- A resistor sits high in a fuse carrier; this part connects it to the fuse link's lower cap. About 1 mA, up to 500 V.
- Measured from the carrier's hinge, along the link (up, down) and square to it (back, forward).
- Resistor lead: Ø0.5, soldered on just above the chamber's floor, which is 21.8 up.
- Way down: a channel in the plastic, which starts in the chamber's floor. There it reaches from 2.8 back to 1.7 forward, at the hinge from 2.6 back to 1.5 forward. Between 3 and 6 up it has side grooves 0.4 wide, their middle 2.45 back, with their bottoms 4.9 apart. Below 3 up it is 3.9 wide, narrowing to 3.5.
- Cap: its front is 5.35 back, from 3 to 15 down; reached freely below 6.1 down. The link arrives from above and has 0.25 of play.
- Goes in from above and must hold itself. 150,000 a year.

The way from the chamber to the cap is long and narrow, so one strip does the whole run: 0.2 mm phosphor bronze, 3.4 mm wide, stamped, bent and tinned for the solder joint.

A tab under the resistor's lead spans the mouth of the channel and lies with its last 1.3 mm on the chamber's floor. From there a straight leg goes down the channel. Between 3 and 6 mm up it widens to 5.3 mm, and these barbs bite about 0.2 mm into each side groove. Their lower ends meet the step where the channel narrows, which sets the height.

Below the barbs 9.7 mm of leg stays free to flex. At 6.7 mm down the strip bends back toward the link and touches the cap 11.8 mm down. This bend is made 10° further than fitted, about 1 mm at the contact, so it follows the link's play. The tip turns away again, and the slope above the contact point leads the arriving cap past.

The part in build123d (millimetres):

```python
"""Lower lamp contact, drawn as fitted: the bend 6.7 below the hinge is made 10 degrees further."""

from build123d import *

SIDE = Plane((0, 0, 0), x_dir=(0, -1, 0), z_dir=(-1, 0, 0))
LEFT, RIGHT = -1, 1
FUSE_D = 14.3
FUSE_AXIS, FUSE_FLOOR = -12.5, -15
FUSE_FRONT = FUSE_AXIS + FUSE_D / 2
TUBE_LOW = -5.5
CHAMBER_FLOOR = 21.8
LEAF_T, LEAF_R, LEAF_W, LEAF_GRIP = 0.2, 0.4, 3.4, (5.3, 3, 6)
LOWER_TAB = CHAMBER_FLOOR + LEAF_T / 2
LOWER_LEAF = [(3, LOWER_TAB), (-2.45, LOWER_TAB), (-2.45, TUBE_LOW - 1.2), (FUSE_FRONT - 0.1, FUSE_FLOOR + 3.2), (-4.3, FUSE_FLOOR + 1.4)]


def shape(*points):
    """A polygon with its corners rounded."""
    with BuildSketch() as s:
        Polygon(*[p[:2] for p in points], align=None)
        for p in points:
            if len(p) == 3:
                fillet(s.vertices().sort_by_distance((*p[:2], 0))[0], p[2])
    return s.sketch


def strip(line, t, r):
    """The edge of a strip that is bent along its middle line, with the inner radius r."""
    points = [Vector(p) for p in line]
    ways = [(b - a).normalized() for a, b in zip(points, points[1:])]
    sides = {LEFT: [], RIGHT: []}
    for p, a, b in zip(points, ways[:1] + ways, ways + ways[-1:]):
        mitre, turn = Vector(0, 0, 1).cross(a + b) / (1 + a.dot(b)), a.cross(b).Z
        for side, row in sides.items():
            q = p + mitre * side * t / 2
            row.append((q.X, q.Y, r if turn * side > 0 else r + t) if abs(turn) > 1e-6 else (q.X, q.Y))
    return shape(*sides[LEFT], *sides[RIGHT][::-1])


wide, low, high = LEAF_GRIP
with BuildPart() as p:
    with BuildSketch(SIDE):
        add(strip(LOWER_LEAF, LEAF_T, LEAF_R))
    extrude(amount=LEAF_W / 2, both=True)
    with BuildSketch(Plane.XZ.offset(LOWER_LEAF[1][0])):  # barbs that bite 0.2 into each side of the carrier's channel
        add(shape((0, low), (wide / 2 - 0.4, low), (wide / 2, high - 0.5), (wide / 2, high), (0, high)))
        mirror(about=Plane.YZ)
    extrude(amount=LEAF_T / 2, both=True)

result = p.part
```
